At a vacuum robot's front corner, two bristle tufts sweep dirt inward along a circle of 150 mm at 200 rpm. They need a carrier that the owner can replace with one screwdriver. Heights are from the floor, in mm. The drive shaft points down and ends in a hexagon from 11.5 to 7, which narrows from 5 across flats to 4.89 at its end, with a hole for a 2.2 × 9.5 screw whose head is 4.2 wide and 1.8 high. The tufts are 60 long, and 2.4 × 1.8 at their root. The robot's bottom is at 7.2, with an opening 19 across round the shaft, and a recess 18 across goes on up to 12.3. A caught cable can load the drive to 0.12 N·m. 50,000 are needed a year.

Tufts of 60 that must reach radius 75 start at 15, so the carrier has two arms that end at 24 and hold 9 mm of each root. The grooves, 2.5 wide and 1.8 deep, are open on top, and the tufts are bonded in. The arms lie between 3.3 and 6.3: over the grit on the floor, and 0.9 under the robot's bottom. Two opposite arms also balance each other.

PA6 gives when an arm hits a threshold. A cable caught at the tip pulls with 0.12/0.024 = 5 N, which the arms, wider toward the hub, bear easily.

The hub, 16 across, turns 1.5 clear in the opening, and ends 0.8 below the recess's roof. A socket of 5.15, which narrows alike to 5.04, takes the shaft's hexagon over its full 4.5, so the screw only holds and never drives. Its head is sunk into the underside. A ring-shaped pocket round the socket keeps the walls even for moulding.

The part in FreeCAD (millimetres):

```python
"""Side brush."""

import math
import FreeCAD as App
import Part
from FreeCAD import Vector

DRAFT = 0.7
SMALL_BOSS = 4.6
SMALL_PASS = 2.5
BOND = 0.1
RUN = 0.15
SIDE_HEX, SIDE_HEX_Z, SIDE_HUB_R, SIDE_HUB_Z = 5, (7, 11.5), 8, 3.3
SIDE_ARM = 24
SIDE_PARKED = 115
SIDE_TUFTS = (0, 180)

ORIGIN, UP = Vector(0, 0, 0), Vector(0, 0, 1)


def polar(r, degrees, centre=(0, 0)):
    return centre[0] + r * math.cos(math.radians(degrees)), centre[1] + r * math.sin(math.radians(degrees))


def belt(length, r0, r1, z):
    """The outline that a belt takes round a circle at the origin and one at length along x."""
    tip = (length, 0)
    lean = math.degrees(math.acos((r0 - r1) / length))
    a, b = Vector(*polar(r0, -lean), z), Vector(*polar(r1, -lean, tip), z)
    c, d = Vector(*polar(r1, lean, tip), z), Vector(*polar(r0, lean), z)
    return Part.Wire([
        Part.LineSegment(a, b).toShape(),
        Part.Arc(b, Vector(length + r1, 0, z), c).toShape(),
        Part.LineSegment(c, d).toShape(),
        Part.Arc(d, Vector(-r0, 0, z), a).toShape(),
    ])


def drafted(r, start, end, draft=DRAFT):
    """A round pad from start up or down to end, narrowing by the draft."""
    height = abs(end - start)
    return Part.makeCone(r, r - height * math.tan(math.radians(draft)), height,
                         Vector(0, 0, start), Vector(0, 0, math.copysign(1, end - start)))


def hexagon(across_flats, z):
    points = [Vector(*polar(across_flats / math.sqrt(3), 60 * k - SIDE_PARKED), z) for k in range(6)]
    return Part.makePolygon(points + points[:1])


TUFT_ROOT = (SIDE_ARM - 9, 2.4, SIDE_HUB_Z + 1.2, SIDE_HUB_Z + 3)  # start, width, bottom, top

low, top = SIDE_HEX_Z
start, wide, bed, arm_top = TUFT_ROOT

hub = drafted(SIDE_HUB_R, SIDE_HUB_Z, top)
arm = Part.Face(belt(SIDE_ARM - 2.6, 4.5, 2.6, SIDE_HUB_Z)).extrude(Vector(0, 0, arm_top - SIDE_HUB_Z))
part = hub.multiFuse([arm.rotated(ORIGIN, UP, a) for a in SIDE_TUFTS]).removeSplitter()

root = Part.makeBox(SIDE_ARM + 1 - start, wide + BOND, arm_top - bed, Vector(start, -(wide + BOND) / 2, bed))
for a in SIDE_TUFTS:
    part = part.cut(root.rotated(ORIGIN, UP, a))

# the socket's wall thickens towards the floor of the ring
ring = drafted(SIDE_HUB_R - 1.5, top, SIDE_HUB_Z + 2).cut(
    drafted(SIDE_HEX / 2 + 1.9, top, SIDE_HUB_Z + 2, -DRAFT))
part = part.cut(ring)

narrowing = 2 * (top - low) * math.tan(math.radians(DRAFT))
socket = Part.makeLoft([hexagon(SIDE_HEX + RUN - narrowing, low), hexagon(SIDE_HEX + RUN, top)], True, True)
part = part.cut(socket)

part = part.cut(Part.makeCylinder(SMALL_PASS / 2, low - SIDE_HUB_Z, Vector(0, 0, SIDE_HUB_Z)))
part = part.cut(Part.makeCylinder((SMALL_BOSS + 0.2) / 2, low - 1.6 - SIDE_HUB_Z, Vector(0, 0, SIDE_HUB_Z)))

result = part.removeSplitter()
Part.show(result)
```
